Design the wheel of the first reduction stage in a small actuator that people sit beneath, so quiet running matters most. It takes 3:1 from a 12-tooth brass pinion of module 0.5, with 20° pressure angle and +0.35 profile shift, on 12 mm centres. The motor gives 0.05 N m at rated load and 0.075 N m when the control trips, and this wheel turns at up to 1,870 rpm.

It passes its torque to a steel pinion on the same axis, with 12 teeth of module 0.6 and 8.8 mm over the tips. Measured from the end face that the two share, the brass pinion spans −0.3 to 4.7 mm, and the next wheel begins at 4.9 mm. The gearbox is sealed and greased for life, and works from −20 to +45 °C. Yearly need: 20,000.

Quiet running decides for acetal, which also moulds its teeth to shape. The ratio gives 36 teeth; their profile is shifted inward by 0.35 to match the pinion and keep the 12 mm centres.

I make the wheel 4.5 mm wide, which stays within the brass pinion and leaves 0.4 mm to the next wheel. Rated tooth force is 0.05/0.003 = 17 N. With a form factor of about 0.32, the root bears 16.7/(4.5 × 0.5 × 0.32) = 23 MPa, and half as much again at the trip current. The roots are round to help there.

The wheel is moulded straight onto the steel pinion, whose teeth act as a spline, so there is no press fit to creep. About 3.8 mm of acetal remains between the pinion's tips and the wheel's own roots.

The model, in CadQuery:

```python
"""First gear. The quiet wheel, moulded on the pinion, whose teeth are its spline."""

import math
import cadquery as cq


def polar(radius, angle):
    return radius * math.cos(math.radians(angle)), radius * math.sin(math.radians(angle))


PINION_TEETH, WHEEL_TEETH, SHIFT, BACKLASH, PRESSURE_ANGLE = 12, 36, 0.35, 0.05, 20
MODULES = (0.5, 0.6, 0.7)
FIRST_WHEEL = 4.5


def gear_outline(module, teeth):
    """Involute teeth with round roots, one of them on +X. Pinions are shifted out and wheels in by the same amount."""
    shift = SHIFT if teeth == PINION_TEETH else -SHIFT
    pitch, alpha = module * teeth / 2, math.radians(PRESSURE_ANGLE)
    base, tip, root = pitch * math.cos(alpha), pitch + module * (1 + shift), pitch - module * (1.25 - shift)

    def half_angle(r):
        a = math.acos(base / r)
        thick = module * (math.pi / 2 + 2 * shift * math.tan(alpha)) - BACKLASH
        return math.degrees(thick / (2 * pitch) + math.tan(alpha) - alpha - math.tan(a) + a)

    middle, step = base + 0.4 * (tip - base), 360 / teeth
    outline = cq.Workplane("XY").moveTo(*polar(base, -half_angle(base)))
    for turn in (k * step for k in range(teeth)):
        outline = (
            outline
            .threePointArc(polar(middle, turn - half_angle(middle)), polar(tip, turn - half_angle(tip)))
            .threePointArc(polar(tip, turn), polar(tip, turn + half_angle(tip)))
            .threePointArc(polar(middle, turn + half_angle(middle)), polar(base, turn + half_angle(base)))
            .threePointArc(polar(root, turn + step / 2), polar(base, turn + step - half_angle(base)))
        )
    return outline.close()


wheel = gear_outline(MODULES[0], WHEEL_TEETH).extrude(FIRST_WHEEL)
pinion = gear_outline(MODULES[1], PINION_TEETH).extrude(FIRST_WHEEL)

result = wheel.cut(pinion)
```
